Inside a track's road roller, two sealed ball bearings share one fixed axle. Something must keep their inner rings apart while an end screw clamps the whole row.

What it meets:
- the axle, 17 mm in diameter;
- two 6203 bearings, 12 mm wide, whose outer end faces are 48 mm apart. Their inner rings are 24.4 mm across at the faces;
- the roller's bore, 35 mm, which turns round it.

The roller's second bearing seat is 0.2 mm deeper than its bearing needs, so this part alone sets the distance between the rings. It carries the full 17 kN of an M8 screw. The space is closed by the bearings' seals, so no water reaches it. Yearly need: 1,000.

The length follows from the bearings: 48 - 2 x 12 = 24 mm. If it were more than 0.2 mm shorter, the outer rings would meet their shoulders first and the screw would load the balls. So the second face is skimmed to length after parting off.

The bore is 17.2 mm, which slides over the axle easily. The outside is 23 mm, just inside the 24.4 mm of the inner rings, so the sleeve touches neither the seals nor the turning roller.

With 0.3 mm chamfers the end faces keep 145 mm2. The screw presses them with 17,000 / 145 = 117 MPa, which C45 takes without setting and losing the clamp. It is turned from bar. Shut in behind the seals, it needs only oil.

The model, in FreeCAD:

```python
"""Roller sleeve."""

import FreeCAD as App
import Part
from FreeCAD import Vector

ROLLER_BEARING = (17, 40, 12)
ROLLER_WIDTH = 48
ROLLER_COLLAR = 23

SLEEVE_EDGE = 0.3

bore = ROLLER_BEARING[0] + 0.2
length = ROLLER_WIDTH - 2 * ROLLER_BEARING[2]

sleeve = Part.makeCylinder(ROLLER_COLLAR / 2, length).cut(Part.makeCylinder(bore / 2, length))
rims = [e for e in sleeve.Edges if isinstance(e.Curve, Part.Circle)]
sleeve = sleeve.makeChamfer(SLEEVE_EDGE, rims)

result = sleeve
Part.show(result)
```
